- Guides a twisting bundle of eight 6 mm hoses, a fibre and a wire round a 70° bend in a robot wrist, and keeps gear grease off them.
- Distances are from the point where the two axes cross. On each axis a bevel gear turns round the liner. Its 65 mm bore begins at 29 mm, and the tips of its teeth, 37 mm from the axis, at 22.7 mm. One bore has a joint at 33 mm and a groove beyond 52 mm; the seal must lie between them.
- The liner must not turn with the gears. A 4 mm dowel comes through the surrounding casting, square to the plane of the bend. Its line passes 9.3 mm from the crossing point, toward the inside of the bend, and its tip stops 33.3 mm from that plane.
- For removal, the dowel is driven on inward.
- The casting leaves a radius of 53 mm.
- Two per robot: 800 a year.

No core would draw out of this bend, and 800 a year does not justify a tool with collapsing cores. The liner is therefore sintered from PA12 powder and tumbled smooth for the hoses.

The outside is 64 mm, 0.5 mm clear of the gears all round. A 4 mm wall leaves a 56 mm bore. The centreline bends at 42 mm radius, and the mouths are rounded by 2.5 mm so that the twisting bundle meets no edge.

Each leg ends at 43 mm and has an O-ring groove at 40 mm, past the joint in the gear and short of its groove. The groove's floor is 61 mm across and stretches a 60 × 2.5 ring, so the ring grips the liner and slides in the gear.

A narrow boss on one side reaches out to 46 mm for the dowel. Its hole is drilled 3.9 mm, so the nylon grips the dowel and seals on it. The hole runs right through, which lets the dowel be driven on.

The part in build123d (millimetres):

```python
"""Wrist liner. Its legs seal in the bores of a pair of bevel gears. A dowel through the surrounding casting holds its boss against the gears' drag, and is driven on through to free it."""

import math
from collections import namedtuple
from build123d import *

WRIST_ANGLE = 70
OVER = Rot(180, 0, 0)
PITCH = {3: 0.5, 4: 0.7, 5: 0.8, 6: 1, 8: 1.25, 9.73: 0.907, 10: 1.5, 12: 1.75, 13.16: 1.337, 16: 2, 20: 2.5, 20.96: 1.814, 36: 2}
LEAD_IN = 0.5
SUNK_D = 9.2  # countersink for ISO 10642 M4


def level(z):
    return Plane.XY.offset(z)


def side(y):
    """Looks toward -y; its coordinates are x and z."""
    return Plane.XZ.offset(-y)


def polar(r, angle, centre=(0, 0)):
    return centre[0] + r * math.cos(math.radians(angle)), centre[1] + r * math.sin(math.radians(angle))


def spots(plane, points=((0, 0),)):
    return [plane.location * Pos(*p) for p in points]


Cut = namedtuple("Cut", "kind places size depth")


def drilled(places, d, depth):
    return Cut("drill", places, d, depth)


def tap_drill(d):
    core = d - PITCH[d]
    return round(core + 0.01, 1) if core < 13 else round(2 * core) / 2


def cutters(cut):
    r, depth = (0 if cut.kind == "pocket" else cut.size / 2), cut.depth
    with BuildPart() as tool:
        if cut.kind == "pocket":
            extrude(cut.size, depth, dir=(0, 0, -1))
        elif cut.kind == "tap":
            core, drilled_to = tap_drill(cut.size) / 2, depth + 3 * PITCH[cut.size]
            revolve(section([(0, 0), (r, 0), (r, -depth), (core, -depth), (core, -drilled_to), (0, -drilled_to - 0.36 * core)]), Axis.Z)
        elif cut.kind in ("seat", "sunk"):
            mouth = LEAD_IN if cut.kind == "seat" else SUNK_D / 2 - r
            revolve(section([(0, 0), (r + mouth, 0), (r, -mouth), (r, -depth), (0, -depth)]), Axis.Z)
        elif cut.kind == "passage":
            revolve(section([(0, 0), (r, 0), (r, -depth), (0, -depth - 0.6 * r)]), Axis.Z)
        elif cut.kind == "cone":
            revolve(section([(0, 0), (r + depth * math.tan(math.radians(30)), 0), (r, -depth), (0, -depth)]), Axis.Z)
        else:
            Cylinder(r, depth, align=(Align.CENTER, Align.CENTER, Align.MAX))
    return [place * tool.part for place in cut.places]


def machine(cuts):
    """Cuts the features into the part that is being built."""
    if cuts:
        add([tool for cut in cuts for tool in cutters(cut)], mode=Mode.SUBTRACT)


def outline(points, radius=0):
    """A polygon; a third number rounds that corner."""
    if sum(a[0] * b[1] - b[0] * a[1] for a, b in zip(points, [*points[1:], points[0]])) < 0:
        points = points[::-1]
    with BuildSketch() as shape:
        Polygon(*[p[:2] for p in points], align=None)
        for p in points:
            if r := (p[2] if len(p) > 2 else radius):
                fillet(shape.vertices().sort_by_distance((p[0], p[1], 0))[0], r)
    return shape.sketch


def oblong(u0, u1, v0, v1, radius=0):
    return outline([(u0, v0), (u1, v0), (u1, v1), (u0, v1)], radius)


def discs(d, centres=((0, 0),)):
    with BuildSketch() as shape:
        with Locations(*centres):
            Circle(d / 2)
    return shape.sketch


def section(points):
    """Half of a round piece, as (radius, z)."""
    return Plane.XZ * outline(points)


def turned(profile, cuts=()):
    with BuildPart() as piece:
        revolve(section(profile), Axis.Z)
        machine(cuts)
    return piece.part


TO_J5 = Rot(0, WRIST_ANGLE, 0)
LINER_BEND = 42
LINER_BOSS = 46
LINER_PIN_D = 4
LINER_MIDDLE = polar(LINER_BEND / math.cos(math.radians(WRIST_ANGLE / 2)) - LINER_BEND, -WRIST_ANGLE / 2)
LINER_D, LINER_BORE, LINER_LEG, LINER_GROOVE, LINER_ROOT = 64, 56, 43, 40, 61
LINER_ENDS = [OVER, TO_J5]
LINER_CUTS = [drilled(spots(side(-LINER_BOSS), [LINER_MIDDLE]), LINER_PIN_D - 0.1, LINER_BOSS - LINER_BORE / 2 + 2)]  # under size: the nylon grips the dowel and seals on it

straight = LINER_BEND * math.tan(math.radians(WRIST_ANGLE / 2))
leg = [(LINER_D / 2, straight), (LINER_D / 2, LINER_GROOVE - 1.6), (LINER_ROOT / 2, LINER_GROOVE - 1.6), (LINER_ROOT / 2, LINER_GROOVE + 1.6),
       (LINER_D / 2, LINER_GROOVE + 1.6), (LINER_D / 2, LINER_LEG, 0.5), (LINER_BORE / 2, LINER_LEG, 2.5), (LINER_BORE / 2, straight)]
bend, boss, boss_angle = Axis((LINER_BEND, 0, -straight), (0, 1, 0)), level(-straight) * oblong(-5, 5, -LINER_BOSS, -LINER_BORE / 2 - 2), 14
with BuildPart() as liner:
    revolve(level(-straight) * Rot(0, 0, 180) * (discs(LINER_D) - discs(LINER_BORE)), bend, WRIST_ANGLE)
    add([place * turned(leg) for place in LINER_ENDS])
    revolve(boss.rotate(bend, (WRIST_ANGLE - boss_angle) / 2), bend, boss_angle)
    machine(LINER_CUTS)

result = liner.part
```
